In an arm support, a gear stands still on the shoulder hub while the spring box turns round it and rolls a second gear along it.

- Mating gear: 39 teeth, module 1, 20° pressure angle, 5 mm face, 36 mm between centres.
- The box turns through 200°, and 15° further when it is let go.
- Seat: a 17 mm hub. One 3 mm dowel and seven M3 screws pass through the gear on radius 10.75, at 45° steps.
- Swing, seen from this gear: the mating gear's centre runs from 101° on one side of the dowel to 99° on the other, or 114° when the box is let go. As it passes the dowel's line, it turns a tooth gap to this gear.
- A stop finger stands beside the teeth, from radius 17.9 outward.
- Torque: 6.1 N m in use, over a million lifts. With the box locked, a pull by hand brings 16.9 N m, at rest.
- Grease inside a closed box; 600 gears a year.

Centres of 36 mm and 39 teeth opposite leave 33 teeth here, with a pitch radius of 16.5 mm. The tips reach 17.5 mm, which is 0.4 mm inside the stop finger's radius.

At rest the teeth may see 16.9 / 0.0165 = 1,020 N. One tooth bearing it all bends at about 1,020 / (5 × 1 × 0.36) = 570 MPa. Soft steel would yield, so the gear is hobbed from 16MnCr5, case-hardened 0.3 mm deep, and ground in its bores.

A turn of 215° uses 215 × 33 / 360 = 20 teeth. I keep 25, centred on the dowel and reaching 136° to each side, so that the mesh is complete at both ends, and mill the rest of the blank down to a hub of radius 14.

The ring of holes is tight. With 3.2 mm screw holes, 0.65 mm stays towards the 17 mm bore and 1.65 mm to the outside of the hub. I accept it because the screws clamp the gear flat between its neighbours and the dowel places it. A case 0.3 mm deep from both sides would leave the 0.65 mm wall brittle almost right through, so the bore and the ring of holes are masked before carburising.

The part in build123d (millimetres):

```python
"""Shoulder gear."""

import math
from build123d import *

MODULE = 1
PRESSURE_ANGLE = 20
BACKLASH = 0.08
GEAR_Z = 9
GEAR_FACE = 5
SHOULDER_GEAR = dict(teeth=33, kept=25, hub=14)
HUB_SEAT_D = 17
RING_R = 10.75
RING_HOLES = 8
DOWEL_D = 3


def sin(angle):
    return math.sin(math.radians(angle))


def cos(angle):
    return math.cos(math.radians(angle))


def tan(angle):
    return math.tan(math.radians(angle))


def polar(radius, angle, centre=(0, 0)):
    return (centre[0] + radius * cos(angle), centre[1] + radius * sin(angle))


def prism(face, low, high, taper=0, mode=Mode.ADD, plane=Plane.XY):
    """Extrudes a face from one height to another; it narrows on its way by taper."""
    solid = extrude(face, amount=abs(high - low), dir=(0, 0, 1), taper=taper, mode=Mode.PRIVATE)
    add((solid if high > low else solid.mirror(Plane.XY)).moved(plane.offset(low).location), mode=mode)


def rounds(diameter, low, high, places=((0, 0),), mode=Mode.ADD, draft=0):
    """Cylinders along Z; with draft they widen from low to high."""
    wide = diameter / 2 + tan(draft) * abs(high - low)
    with Locations(*[(x, y, (low + high) / 2) for x, y in places]):
        if draft:
            Cone(*((diameter / 2, wide) if high > low else (wide, diameter / 2)), abs(high - low), mode=mode)
        else:
            Cylinder(diameter / 2, abs(high - low), mode=mode)


def holes(diameter, low, high, places=((0, 0),), draft=0):
    rounds(diameter, low, high, places, Mode.SUBTRACT, draft)


RING = [polar(RING_R, 360 * k / RING_HOLES) for k in range(RING_HOLES)]  # a dowel and seven screws
GEAR_TOP = GEAR_Z + GEAR_FACE


def sector_outline(gear):
    """What is left of the blank: the hub and the wedge that carries the teeth, about +X."""
    half, tip = 180 * gear["kept"] / gear["teeth"], MODULE * gear["teeth"]
    aside = math.degrees(math.asin(1.6 / (gear["hub"] + 1.6)))
    corner = lambda way: (*polar(gear["hub"] + 1.6, way * (half + aside)), -1.6)
    hub = Edge.make_three_point_arc(*(polar(gear["hub"], angle) for angle in (half + aside, 180, -half - aside)))
    edges = [hub, Edge.make_three_point_arc(*(polar(tip, angle) for angle in (-half, 0, half)))]
    for way in (-1, 1):
        foot = polar((gear["hub"] + 1.6) * cos(aside), way * half)
        middle = polar(1.6, way * (half + aside / 2 + 225), corner(way))
        edges += [Edge.make_line(foot, polar(tip, way * half)), Edge.make_three_point_arc(foot, middle, polar(gear["hub"], way * (half + aside)))]
    return Face(Wire(edges))


def sector(gear):
    """Involute teeth on the sector, evenly on both sides of +X."""
    teeth, pitch = gear["teeth"], MODULE * gear["teeth"] / 2
    base, root, tip = pitch * cos(PRESSURE_ANGLE), pitch - 1.25 * MODULE, pitch + MODULE
    involute = lambda r: math.degrees(math.sqrt(max(r * r / base / base - 1, 0)) - math.acos(min(base / r, 1)))
    half = lambda r: 90 / teeth - math.degrees(BACKLASH / 2 / pitch) + involute(pitch) - involute(r)
    foot, edges = root + 0.35 * MODULE, []
    for k in range(teeth):
        at = (k - (gear["kept"] - 1) / 2) * 360 / teeth
        for way in (-1, 1):
            edges.append(Edge.make_line(polar(root, at + way * (half(foot) + math.degrees(0.25 * MODULE / root))), polar(foot, at + way * half(foot))))
            edges.append(Edge.make_three_point_arc(*(polar(r, at + way * half(r)) for r in (foot, pitch, tip))))
        start = half(foot) + math.degrees(0.25 * MODULE / root)
        edges.append(Edge.make_three_point_arc(*(polar(tip, at + way * half(tip)) for way in (-1, 0, 1))))
        edges.append(Edge.make_line(polar(root, at + start), polar(root, at + 360 / teeth - start)))
    prism(Face(Wire(edges)), GEAR_Z, GEAR_TOP)
    prism(sector_outline(gear), GEAR_Z, GEAR_TOP, mode=Mode.INTERSECT)


RING_CLEAR = 3.2

with BuildPart() as gear:
    sector(SHOULDER_GEAR)
    holes(HUB_SEAT_D, GEAR_Z, GEAR_TOP)
    holes(DOWEL_D, GEAR_Z, GEAR_TOP, RING[:1])
    holes(RING_CLEAR, GEAR_Z, GEAR_TOP, RING[1:])

result = gear.part
```
